This is one of two crossing halves of an offset nipper. Its lap lies on the side away from the cut. Positions are from the pivot axis and the set's mid-plane.
- Edge: 27 to 37 mm ahead, 29 mm aside; meets its partner on the centre line; opens 7°.
- Load: 1,370 N at mid-edge with air at 5 bar, 1,700 N at 6 bar; about two million cuts a year; also closes on nothing.
- Partner: shares the thickness equally at the lap.
- Slot: 12.3 mm wide; rivet and collar, 12.2 mm over all, must be clamped there, not the blades.
- Rivet: 8.96 mm journal; 14 mm head, seated 4.1 mm from the mid-plane, with an R1 root reaching 5.33 mm from the axis. End play 0.06 mm in all.
- Tail: squeezed by a hollow cone 54.3 mm behind and 8.5 mm off the centre line, with 980 N at 5 bar and 1,210 N at 6 bar. The cone's mouth is 31 mm wide and stands 53.8 mm behind when open.
- Opening spring: 4.8 mm diameter, 23 mm behind.
- 1,000 a year.

The edge must hold and the body must bear repeated bending, so the blade is O1 tool steel, milled from solid, hardened and ground.

The leg is 10 × 6.5 mm. Above its gusset, 20 mm from the edge, it sees 1,700 × 20 / 70.4 = 480 MPa at 6 bar. The gusset leads that moment into the jaw. With the lap on the far side, the leg twists the neck hard, so the neck sweeps into the lap at 40° with an R5 foot. The crotches have R6.5.

The shank is 11.9 mm thick, below the rivet's 12.2 mm, so it stays free when clamped. The lap is ground to 4.07 mm at the head's seat, which leaves half of the end play. A 0.9 mm chamfer on the bore clears the rivet's root.

The tail is round-backed with an R16 crest for the cone, and has a 6 mm pocket for the spring. On empty strokes the edges meet first; as the halves spring, a stop land behind the leg, 0.35 mm from the centre line, takes the rest and leaves about 1,050 N on the edge.

The part in CadQuery (millimetres):

```python
"""Lower blade."""

import cadquery as cq
from math import asin, cos, degrees, radians, sin, sqrt, tan

EDGE = 0.3  # edge break and small lead-in
ROOT_R = 0.5  # inside corners of hardened pieces, rounded for the quench
BLADE_T = 11.9
RIVET_PROUD = 0.15  # each side, so that the nut clamps the rivet and leaves the halves free
SET_T = BLADE_T + 2 * RIVET_PROUD
BLADE_W = 12  # from the centre line to a half's back
REACH = 37
STEP_X, STEP_R = -25.5, 2
STOP_L, STOP_GAP, JAW_GAP = 3, 0.35, 0.8  # the jaws' stop lands behind the step, and their relief, from the centre line
LEG_H, LEG_W, LEG_T = 29, 10, 6.5
LEG_ROOT_R, LEG_END_R = 3, 1.5
GUSSET_L, GUSSET_ROOT_R, GUSSET_TIP_R = 8, 6.5, 2  # carries the leg's moment round into the jaw
BEVEL_ANGLE, HOOK_R, EDGE_LAND = 32, 5, 0.15
LAP_R, LAP_CLEAR, HEEL_R = 13.3, 0.1, 3.5
SHOULDER_ANGLE, FOOT_R = 22, 1  # ends of the lap; the foot is eased from a corner for the quench
NECK_ANGLE, NECK_FOOT_R = 40, 5  # the lower jaw, which its leg twists most, sweeps down into its lap
CROTCH_R = 6.5  # where the lap meets jaw and tail: a corner is eased for cutter and quench
TAIL_GAP, TAIL_L = 2, 60  # from the centre line to a closed tail, and from the pivot to its end
TAIL_R, TAIL_TAPER, TAIL_END_R = 6.7, 7, 1.5  # round back of the tail
CREST_X, CREST_R = 51.7, 16  # its long crest, which slides in the cone
POCKET_X, POCKET_D, POCKET_DEPTH = 23, 6, 5  # seats of the blade spring
JOURNAL_D = 9
RIVET_HEAD_D, RIVET_HEAD_H = 14, 2  # head and collar alike; the offset legs prise them apart with 3 kN
ROOT_CHAMFER = 0.9  # of the lower half's bore, to clear the root under the rivet's head
GRIP_L = SET_T - 2 * RIVET_HEAD_H  # from the head to the shoulder that seats the collar
END_PLAY = 0.06
HEAD_SEAT_D, HEAD_SEAT_Z = RIVET_HEAD_D + 0.6, (GRIP_L - END_PLAY) / 2


def tail_r(x):
    """Radius of a tail's round back about its inner face, ahead of the crest."""
    taper = radians(TAIL_TAPER)
    return TAIL_R - CREST_R + CREST_R / cos(taper) + (CREST_X - x) * tan(taper)


def crest(slope):
    """The point of a tail's crest that has this slope, as (x, radius)."""
    return CREST_X + CREST_R * sin(radians(slope)), TAIL_R - CREST_R * (1 - cos(radians(slope)))


def shoulder_x(y, angle=SHOULDER_ANGLE, foot=FOOT_R):
    """Distance of a lap's shoulder from the pivot, y from the centre line."""
    slant = radians(angle)
    return (LAP_R + LAP_CLEAR + foot - y * sin(slant)) / cos(slant)


THROAT_Y = BLADE_W - LEG_T
GUSSET_Z = BLADE_T / 2 + LEG_ROOT_R
RELIEF_X = STEP_X + STOP_L + sqrt(CROTCH_R**2 - (CROTCH_R - JAW_GAP + STOP_GAP) ** 2)  # foot of the stop land


def bevel_z(y):
    """Height of the cutting bevel, y behind the edge."""
    return LEG_H - EDGE_LAND - y * tan(radians(BEVEL_ANGLE))


def crotch_x(gap):
    """How far from the pivot a crotch's radius runs out on an inner face."""
    return sqrt((LAP_R + CROTCH_R) ** 2 - (CROTCH_R - gap) ** 2)


def make_throat():
    """The room inside a leg: behind it stand the step and, toward the leg, the gusset."""
    front, low, rear = -REACH - STEP_R, -BLADE_T, STEP_X + LEG_W
    root, tip = (STEP_X, 0), (STEP_X - GUSSET_L, GUSSET_Z)
    return (
        cq.Workplane("XZ", origin=(0, THROAT_Y, 0))
        .polyline([(front, low), (STEP_X, low), root, tip, (rear, GUSSET_Z), (rear, LEG_H), (front, LEG_H)])
        .close()
        .extrude(2 * THROAT_Y)
        .edges(cq.selectors.NearestToPointSelector((root[0], 0, root[1])))
        .fillet(GUSSET_ROOT_R)
        .edges(cq.selectors.NearestToPointSelector((tip[0], 0, tip[1])))
        .fillet(GUSSET_TIP_R)
        .faces(">Y")
        .edges(cq.selectors.BoxSelector((-REACH, 0, low + 1), (0, BLADE_W, GUSSET_Z + 1)))
        .fillet(STEP_R)
    )


def make_shoulder(way, gap):
    """The second half of the thickness, from the lap toward tail (way 1) or jaw (-1), with the radius at its foot.
    It ends in a round heel at the inner face, but for the lower jaw's, which sweeps straight across."""
    neck = way < 0
    angle, foot = (NECK_ANGLE, NECK_FOOT_R) if neck else (SHOULDER_ANGLE, FOOT_R)
    slant = radians(angle)
    inner = -foot if neck else gap
    start = inner if neck else gap + HEEL_R * (1 - sin(slant))
    corner, back = [(way * shoulder_x(y, angle, foot), -way * y) for y in (inner, 2 * BLADE_W)]
    shoulder = (
        cq.Workplane("XY")
        .polyline([corner, back, (way * TAIL_L, back[1]), (way * TAIL_L, corner[1])])
        .close()
        .extrude(BLADE_T / 2)
    )
    if not neck:
        shoulder = shoulder.edges(cq.selectors.NearestToPointSelector((*corner, BLADE_T / 4))).fillet(HEEL_R)
        shoulder = shoulder.union(
            cq.Workplane("XY")
            .center(way * (TAIL_L + crotch_x(gap)) / 2, 0)
            .rect(TAIL_L - crotch_x(gap), 2 * BLADE_W)
            .extrude(BLADE_T / 2)
        )
    root_plane = cq.Plane(
        origin=(way * shoulder_x(start, angle, foot), -way * start, 0),
        xDir=(-way * cos(slant), way * sin(slant), 0),
        normal=(way * sin(slant), way * cos(slant), 0),
    )
    middle = foot * (1 - sqrt(0.5))
    root = (
        cq.Workplane(root_plane)
        .moveTo(0, 0)
        .lineTo(foot, 0)
        .threePointArc((middle, middle), (0, foot))
        .close()
    )
    shoulder = shoulder.union(root.extrude(-3 * BLADE_W))
    if not neck:
        shoulder = shoulder.union(root.toPending().revolve(90 - angle, (-HEEL_R, 0), (-HEEL_R, -1)))
    return shoulder


face = BLADE_T / 2

# Outline: jaw, round lap and tail in one, and the jaw's stop land
flat_x = sqrt(LAP_R**2 - BLADE_W**2)
lap_share = LAP_R / (LAP_R + CROTCH_R)
land_x = STEP_X + STOP_L
relief = (RELIEF_X - land_x) / 2
outline = (
    cq.Workplane("XY", origin=(0, 0, -face))
    .moveTo(-REACH, STOP_GAP)
    .lineTo(land_x, STOP_GAP)
    .threePointArc(
        (RELIEF_X - relief, JAW_GAP - CROTCH_R + sqrt(CROTCH_R**2 - relief**2)),
        (RELIEF_X, JAW_GAP),
    )
    .lineTo(-crotch_x(JAW_GAP), JAW_GAP)
    .tangentArcPoint((-crotch_x(JAW_GAP) * lap_share, (JAW_GAP - CROTCH_R) * lap_share), relative=False)
    .tangentArcPoint((-flat_x, -BLADE_W), relative=False)
    .lineTo(TAIL_L, -BLADE_W)
    .lineTo(TAIL_L, -TAIL_GAP)
    .lineTo(crotch_x(TAIL_GAP), -TAIL_GAP)
    .tangentArcPoint((crotch_x(TAIL_GAP) * lap_share, (CROTCH_R - TAIL_GAP) * lap_share), relative=False)
    .tangentArcPoint((flat_x, BLADE_W), relative=False)
    .lineTo(-REACH, BLADE_W)
    .close()
    .extrude(BLADE_T)
)

# Half thickness at the lap, full thickness beyond it, trimmed to the outline
blade = outline.intersect(
    cq.Workplane("XY", origin=(0, 0, -BLADE_T))
    .rect(2 * TAIL_L, 4 * BLADE_W)
    .extrude(BLADE_T)
    .union(make_shoulder(1, TAIL_GAP))
    .union(make_shoulder(-1, JAW_GAP))
)

# Foot of the leg with its root radius, at full width; the throat leaves the gusset standing in it
leg_x = LEG_W - REACH
leg_foot = (
    cq.Workplane("XZ", origin=(0, BLADE_W, 0))
    .moveTo(-REACH, face)
    .lineTo(leg_x + LEG_ROOT_R, face)
    .threePointArc(
        (leg_x + LEG_ROOT_R * (1 - sqrt(0.5)), GUSSET_Z - LEG_ROOT_R * sqrt(0.5)),
        (leg_x, GUSSET_Z),
    )
    .lineTo(leg_x, face + LEG_H / 2)
    .lineTo(-REACH, face + LEG_H / 2)
    .close()
    .extrude(BLADE_W - STOP_GAP)
)
blade = blade.union(leg_foot).cut(make_throat())

# Leg, which hooks inward to the bevel of the cutting edge
hook, knee = (THROAT_Y, bevel_z(THROAT_Y)), (BLADE_W, LEG_H)
leg = (
    cq.Workplane("YZ", origin=(-REACH, 0, 0))
    .polyline([(THROAT_Y, face), (BLADE_W, face), knee, (0, LEG_H), (0, bevel_z(0)), hook])
    .close()
    .extrude(LEG_W)
    .edges(cq.selectors.NearestToPointSelector((LEG_W / 2 - REACH, *hook)))
    .fillet(HOOK_R)
    .edges(cq.selectors.NearestToPointSelector((LEG_W / 2 - REACH, *knee)))
    .fillet(LEG_END_R)
)
blade = blade.union(leg)

# Round back, crest and end of the tail
end_x = TAIL_L - TAIL_END_R - CREST_X
end_r = TAIL_R - CREST_R + sqrt((CREST_R - TAIL_END_R) ** 2 - end_x**2)
end_slope = degrees(asin(end_x / (CREST_R - TAIL_END_R)))
waste = (
    cq.Workplane("XZ", origin=(0, -TAIL_GAP, 0))
    .moveTo(0, tail_r(0))
    .lineTo(TAIL_L + 1, tail_r(0))
    .lineTo(TAIL_L + 1, 0)
    .lineTo(TAIL_L, 0)
    .lineTo(TAIL_L, end_r)
    .tangentArcPoint(crest(end_slope), relative=False)
    .tangentArcPoint(crest(TAIL_TAPER), relative=False)
    .close()
    .revolve(180, (0, 0), (1, 0))
)
blade = blade.cut(waste)

# Pivot bore, counterbored for the rivet's head or its collar
bore = (
    cq.Workplane("XZ")
    .moveTo(0, -face)
    .lineTo(HEAD_SEAT_D / 2, -face)
    .lineTo(HEAD_SEAT_D / 2, -HEAD_SEAT_Z - ROOT_R)
    .tangentArcPoint((HEAD_SEAT_D / 2 - ROOT_R, -HEAD_SEAT_Z), relative=False)
    .lineTo(JOURNAL_D / 2 + ROOT_CHAMFER, -HEAD_SEAT_Z)
    .lineTo(JOURNAL_D / 2, -HEAD_SEAT_Z + ROOT_CHAMFER)
    .lineTo(JOURNAL_D / 2, -EDGE)
    .lineTo(JOURNAL_D / 2 + EDGE, 0)
    .lineTo(0, 0)
    .close()
    .revolve(360, (0, 0), (0, 1))
)
blade = blade.cut(bore)

# Spring pocket
blade = blade.copyWorkplane(cq.Workplane("ZX", origin=(POCKET_X, -TAIL_GAP, 0))).cskHole(
    POCKET_D, POCKET_D + 2 * EDGE, 90, POCKET_DEPTH
)

result = blade
```
